The four bottom corners of a tool trolley get knocked against door frames and parked cars at walking pace, with up to 308 kg behind them. This part covers one corner: a steel rim 52 mm high, whose two faces meet at a right angle cut off at 45 degrees by 34 mm. Each face has a 4.3 mm hole for a 4 mm blind rivet at half height, 57 mm from where the uncut corner would be. No metal may touch what is hit. The workshop is oily, and 12,000 are needed a year.

It has to be softer than car paint and steel, tough and oil-proof, so I mould it in polypropylene. It wraps the corner with two 90 mm legs, is 54 mm high to cover the rim's edges, and stands 9 mm proud at half height. It is crowned toward top and bottom and runs out in a ramp at each end, so it slides along a door frame instead of catching.

The wall is 2.5 mm over a hollow back. Three ribs, 12 mm apart, bear on the 45 degree face, so a hard knock passes into the steel instead of crushing the shell.

Each rivet sits in a recess of 11 mm diameter with 2.5 mm of plastic under its head. The recess is 6.5 mm deep, which leaves the head, 1.3 mm high, about 5 mm below the surface. The recesses point two ways, so the mould needs slides for one leg; 12,000 a year carries that.

The part in FreeCAD (millimetres):

```python
"""Bumper. The origin is the cabinet's unchamfered corner, at half the base's height."""

from math import radians, sin, tan

import FreeCAD as App
import Part
from FreeCAD import Vector

RIVET_HOLE = 4.3
HALF_W = 347
CHAMFER = 34
BASE_Z = 155
DECK_Z = 207
BUMPER_LEG, BUMPER_OUT, BUMPER_WALL, BUMPER_RIVET, BUMPER_RECESS = 90, 9, 2.5, 57, 11
BUMPER_RIB, RIB_PITCH = 1.5, 12
BUMPER_HOLES = [  # point on the crest, outward direction
    (Vector(-BUMPER_RIVET, -BUMPER_OUT, 0), Vector(0, -1, 0)),
    (Vector(BUMPER_OUT, BUMPER_RIVET, 0), Vector(1, 0, 0)),
]
CORNER = App.Placement(  # the face of the base's chamfer
    Vector(-CHAMFER / 2, CHAMFER / 2, 0),
    App.Rotation(Vector(1, 1, 0), Vector(0, 0, 1), Vector(1, -1, 0)),
)


def rounded_outline(points, radius):
    """A closed wire through the points, rounded at all but the first and the last."""
    edges = []
    start = points[0]
    for before, corner, after in zip(points, points[1:], points[2:]):
        u = (before - corner).normalize()
        v = (after - corner).normalize()
        half_angle = u.getAngle(v) / 2
        setback = radius / tan(half_angle)
        middle = corner + (u + v).normalize() * (radius / sin(half_angle) - radius)
        arc_start, arc_end = corner + u * setback, corner + v * setback
        edges.append(Part.LineSegment(start, arc_start).toShape())
        edges.append(Part.Arc(arc_start, middle, arc_end).toShape())
        start = arc_end
    edges.append(Part.LineSegment(start, points[-1]).toShape())
    edges.append(Part.LineSegment(points[-1], points[0]).toShape())
    return Part.Wire(edges)


def barrel(inset):
    """A crowned pad round the base's corner that runs out in a ramp at each end."""
    half, leg = (DECK_Z - BASE_Z) / 2 + 1 - inset, BUMPER_LEG - 2 * inset
    crest, edge = BUMPER_OUT - inset, BUMPER_OUT / 2 - 0.7 * inset
    plans = []
    for z, out in ((-half, edge), (0, crest), (half, edge)):
        side = [(-leg - 3, 2), (-leg + 1.5 * out, -out), (-CHAMFER + out * tan(radians(22.5)), -out)]
        outline = side + [(-y, -x) for x, y in side[::-1]]
        plans.append(rounded_outline([Vector(x, y, z) for x, y in outline], out + 3))

    # draft on the upper and lower edge
    wide = half + 0.2
    narrow = wide - BUMPER_LEG * tan(radians(1))
    profile = Part.makePolygon([
        Vector(-BUMPER_LEG, -wide, -BUMPER_LEG / 2),
        Vector(-BUMPER_LEG, wide, -BUMPER_LEG / 2),
        Vector(-BUMPER_LEG, narrow, BUMPER_LEG / 2),
        Vector(-BUMPER_LEG, -narrow, BUMPER_LEG / 2),
        Vector(-BUMPER_LEG, -wide, -BUMPER_LEG / 2),
    ])
    draft = Part.Face(profile).extrude(Vector(2 * BUMPER_LEG, 0, 0))
    draft.Placement = CORNER
    return Part.makeLoft(plans, True).common(draft)


def base_corner():
    height = DECK_Z - BASE_Z
    outline = [(-HALF_W, 0), (-CHAMFER, 0), (0, CHAMFER), (0, HALF_W), (-HALF_W, 0)]
    wire = Part.makePolygon([Vector(x, y, -height) for x, y in outline])
    return Part.Face(wire).extrude(Vector(0, 0, 2 * height))


# takes a knock to the steel of the corner
sections = []
for length, width, z in ((46, BUMPER_RIB - 0.4, -1), (68, BUMPER_RIB, BUMPER_OUT)):
    x, y = length / 2, width / 2
    sections.append(Part.makePolygon([
        Vector(-x, -y, z),
        Vector(x, -y, z),
        Vector(x, y, z),
        Vector(-x, y, z),
        Vector(-x, -y, z),
    ]))
rib = Part.makeLoft(sections, True)
rib.Placement = CORNER

hollow = barrel(BUMPER_WALL)
for k in (-1, 0, 1):
    hollow = hollow.cut(rib.translated(Vector(0, 0, k * RIB_PITCH)))
for point, outward in BUMPER_HOLES:
    radius, depth = BUMPER_RECESS / 2 + 2, BUMPER_OUT + 1
    boss = Part.makeCone(radius, radius - depth * tan(radians(1)), depth, point, outward * -1)  # rivet bosses
    hollow = hollow.cut(boss)

part = barrel(0).cut(hollow).cut(base_corner())
for point, outward in BUMPER_HOLES:
    hole = Part.makeCylinder(RIVET_HOLE / 2, BUMPER_OUT + 1, point, outward * -1)
    seat = point - outward * (BUMPER_OUT - BUMPER_WALL)
    recess = Part.makeCylinder(BUMPER_RECESS / 2, BUMPER_OUT, seat, outward)
    part = part.cut(recess.fuse(hole))

result = part
Part.show(result)
```
